If a press ram overruns its home position, something soft has to catch the ball nut before metal meets metal. Datum: the floor of a round seat, 39.6 across and 1 mm deep, on the screw's axis.

The screw, 25 across, turns in the middle. The nut comes down without turning. Its flat underside has a recess 32.5 across and 1 mm deep round the screw, and screw heads, 6 high, that begin 41 across. At home it stands 24 mm above the datum. A stop by the motor from full speed brings it 5.5 mm lower, and that must not touch. In a fault it pushes with up to 11 kN and must not come below 8.5 mm. It may arrive at full speed, 300 mm/s, at which the ram and the turning drive behind it carry about 70 J.

Ball screw grease is present. Faults are rare. 300 a year.

The nut needs a spring that takes 11 kN in a few millimetres and fits round a turning screw. A plain ring of TPU, 92 Shore A, does this and stands grease. At 300 a year it is turned from bar.

The length is 18 mm. That leaves 6 mm to the nut at home, just more than the 5.5 mm of a stop by the motor. The 27 mm bore clears the screw by 1 mm all round. The 39 mm outside drops into the seat, where the ring is bonded, and stays inside the screw heads.

At 11 kN the full section carries 17.7 MPa (11,000 / 622 mm²), and the end under the nut's recess more. I estimate 6.5 mm of squeeze, which holds a steady push at 11.5 mm, above the 8.5 mm limit. The ring bulges as it shortens and may touch the screw or the heads, so both squeeze and bulge are to be tested.

The ring alone doesn't catch the nut at full speed. In the 3 mm from 11.5 mm down to the limit it takes up, by my estimate, only some 15 J more than the motor's push puts in, and the nut brings 70 J. So I ask the designer of the press's control for a switch 20 mm before home, from which the drive holds the ram to 75 mm/s. A stop from full speed takes 5.5 mm, so there is room to slow down. The drive must hold this speed while the ring is squeezed too, or the motor's 11 kN would speed the nut up again. At a quarter of the speed it brings a sixteenth of the energy, about 4 J, well within the 15 J. The press must not run without this switch.

The model, in build123d:

```python
"""Home buffer."""

import math
from build123d import *

LOW_BUFFER = (39, 27, 18)


def broken(corners):
    """The closed outline (radius, z) through these corners, with their chamfers."""
    points, outline = [(c[0] / 2, c[1]) for c in corners], []
    for k, (p, corner) in enumerate(zip(points, corners)):
        for q in (points[k - 1], points[(k + 1) % len(points)]) if len(corner) > 2 else ():
            share = corner[2] / math.dist(p, q)
            outline.append((p[0] + (q[0] - p[0]) * share, p[1] + (q[1] - p[1]) * share))
        if len(corner) == 2:
            outline.append(p)
    return outline


def half_section(outside, inside=None):
    inside = inside or [(0, outside[0][1]), (0, outside[-1][1])]
    with BuildSketch(Plane.XZ) as section:
        Polygon(*broken(outside + inside[::-1]), align=None)
    return section.sketch


def ring_corners(outside, bore, length, edge=0.3):
    return [(outside, 0, edge), (outside, length, edge)], [(bore, 0, edge), (bore, length, edge)]


def make_ring(outside, bore, length, edge=0.3):
    with BuildPart() as ring:
        revolve(half_section(*ring_corners(outside, bore, length, edge)), Axis.Z)
    return ring.part


result = make_ring(*LOW_BUFFER)
```
